Small gear shafts in a servo end in nylon mouldings, and nylon alone would wear oval. Design the bearing that goes between.

- Shaft: hardened steel, ground to 1.985 mm, with a 0.15 mm fillet where it meets the gear. About 1.35 mm of its length bears.
- Load: up to 110 N sideways at stall, turning at 200 rpm or less; lighter loads up to 840 rpm.
- A gear's end face rubs lightly on the bearing, in one place at 3,500 rpm, and must not touch the nylon.
- Room: a boss 6.7 mm across, with at least 1 mm of nylon left round the bearing, and 1.8 mm of depth. The moulding's seat will be made to suit.
- Greased once, for life, from -20 to +60 °C.
- Three per servo, so 150,000 a year.

At stall the shaft presses with 110 / (2 × 1.35) = 41 MPa. That is a lot for a plain bearing, but it is slow and brief, and greased phosphor bronze suits it against a hard shaft. The part is turned from bar and its bore reamed to 2 mm, for 0.015 mm of running play.

The outside matters to the nylon. I take 4.54 mm for a 4.5 mm seat, which leaves 1.1 mm of boss and holds by a light press. Over some 1.3 mm of seated length the nylon sees 110 / (4.5 × 1.3) = 19 MPa.

Length is 1.65 mm, of which 0.1 mm stands proud, so the gear rubs on bronze. At that face the bore has a 0.15 mm chamfer to clear the shaft's fillet. The far outer edge is chamfered to start the press straight.

CAD program (OpenSCAD, mm):

```openscad
// Pin bush.

$fn = 96;

BORE_D = 2;
BUSH_SEAT_D = 4.5;
BUSH_PRESS = 0.04;
BUSH_L = 1.65;
BUSH_CHAMFER = 0.15;

d = BUSH_SEAT_D + BUSH_PRESS;
length = BUSH_L;

// Half section: chamfered outside at the bottom, lead-in to the bore at the top.
rotate_extrude()
    polygon([
        [BORE_D / 2, -length],
        [d / 2 - BUSH_CHAMFER, -length],
        [d / 2, -length + BUSH_CHAMFER],
        [d / 2, 0],
        [BORE_D / 2 + BUSH_CHAMFER, 0],
        [BORE_D / 2, -BUSH_CHAMFER]
    ]);
```
